Two jaws at the end of an underwater arm are worked by a sliding rod. This piece carries the jaws, guides the rod and seals the arm's end. Datum: the gripper tube's mouth, z outward.

- Tube: 60 across, internal thread M54 × 1.5, then a 50 H8 bore for an O-ring.
- Rod: 16 across, ±11.5 stroke, with a cross pin 8 × 20 at z 40 in mid-stroke. The pin is fitted after the jaws.
- Jaws: 22 thick, on 6 mm pins 32 long at z 40, 20 either side of the axis.
- Load: 3,000 N peak from the rod's drive and 600 N from the sea, up to 2.7 kN on each pivot.
- Sea pressure 3 MPa, with O-rings of 2 mm cord; salt water.
- A zinc anode, 20 across, with an M5 stud 5 long.
- Ten a year.

Sealing and guiding want round surfaces, so the head is turned from 6061; the fork is milled out of its front and the whole is anodised, except the anode's M5 thread. That is masked, as the zinc protects the head only if its stud touches bare metal.

At the back a spigot screws into the tube and carries its O-ring. The rod runs in a 16.06 bore with a groove 1.6 mm deep from the rod, which squeezes its ring by a fifth.

The fork runs from z 14 to 50. Its gap is 22.4, which gives the jaws 0.2 mm each side. Each prong is 5.8 thick, and a 32 mm pin fills 4.8 of that. Even if one prong takes a pivot's whole load, that is 2,700 / (6 × 4.8) = 94 MPa. The pivot holes are reamed in line through both prongs to 5.98, so the pins press in.

An 8.5 mm hole through the prongs, level with the pivots, lets the rod's cross pin in at mid-stroke. One prong is threaded M5 for the anode, whose stud ends inside the wall.

CAD program (OpenSCAD, mm):

```openscad
// Gripper head. z runs outward along the arm; the gripper tube's mouth, the brief's datum, is at z = 447 here.

$fn = 96;
eps = 0.01;

ARM_ANODE = [20, 10];
FORE_D = 60;
FORE_THREAD = 54;
FORE_BORE = 50;
GRIP_TUBE = [253, 447];
FORK = [461, 497];
FORK_GAP = 22.4;
FORK_W = 34;
JAW_PIVOT = 20;
JAW_Z = 487;
PUSH_D = 16;
PIVOT_D = 6;
JAW_PIN = 8;
ANODE_THREAD = 5;

// A hole from its mouth, along -y.
module drilled(at, d, depth)
    translate(at) rotate([90, 0, 0]) translate([0, 0, -eps])
        cylinder(d = d, h = depth + 2 * eps);

// Revolves a half section of (radius, z) about z.
module turn(profile)
    rotate_extrude() polygon(profile);

module slab(x0, x1, y0, y1, z0, z1)
    translate([min(x0, x1), min(y0, y1), min(z0, z1)])
        cube([abs(x1 - x0), abs(y1 - y0), abs(z1 - z0)]);

function reversed(points) = [for (k = [len(points) - 1 : -1 : 0]) points[k]];

// Male half of a screwed closure, from its shoulder: relief, thread, and a spigot grooved for a 2 mm O-ring.
function spigot(z, way, thread, bore) =
    let (
        r = thread / 2,
        land = bore / 2 - 0.04,
        root = bore / 2 - 1.5,
        steps = [
            [r - 1.2, 0], [r - 1.2, 3], [r, 3], [r, 8], [r - 1, 9],
            [land, 9], [land, 14], [root, 14], [root, 16.8],
            [land, 16.8], [land, 19.4], [land - 0.6, 20]
        ]
    )
    [for (p = steps) [p[0], z + way * p[1]]];

function groove(r, root, z0, z1) = [[r, z0], [root, z0], [root, z1], [r, z1]];

ROD_SEAL_Z = GRIP_TUBE[1] + 3;
GRIPPER_HEAD = concat(
    reversed(spigot(GRIP_TUBE[1], -1, FORE_THREAD, FORE_BORE)),
    [
        [FORE_D / 2, GRIP_TUBE[1]],
        [FORE_D / 2, FORK[1] - 3],
        [FORE_D / 2 - 3, FORK[1]],
        [PUSH_D / 2 + 0.03, FORK[1]]
    ],
    groove(PUSH_D / 2 + 0.03, PUSH_D / 2 + 1.6, ROD_SEAL_Z + 2.7, ROD_SEAL_Z),
    [
        [PUSH_D / 2 + 0.03, GRIP_TUBE[1] - 5],
        [10, GRIP_TUBE[1] - 7],
        [10, GRIP_TUBE[1] - 20]
    ]
);

module fork_anode()
    drilled([0, FORK_W / 2, FORK[0] + ARM_ANODE[0] / 2 + 1], ANODE_THREAD, (FORK_W - FORK_GAP) / 2);

module fork_holes()
    for (s = [-1, 1])
        drilled([s * JAW_PIVOT, FORK_W / 2, JAW_Z], PIVOT_D - 0.02, FORK_W);

module pin_way()
    drilled([0, FORK_W / 2, JAW_Z], JAW_PIN + 0.5, FORK_W);

difference() {
    turn(GRIPPER_HEAD);
    slab(-FORE_D, FORE_D, -FORK_GAP / 2, FORK_GAP / 2, FORK[0], FORK[1] + eps);
    for (s = [-1, 1])
        slab(-FORE_D, FORE_D, s * FORK_W / 2, s * FORE_D, FORK[0], FORK[1] + eps);
    fork_holes();
    pin_way();
    fork_anode();
}
```
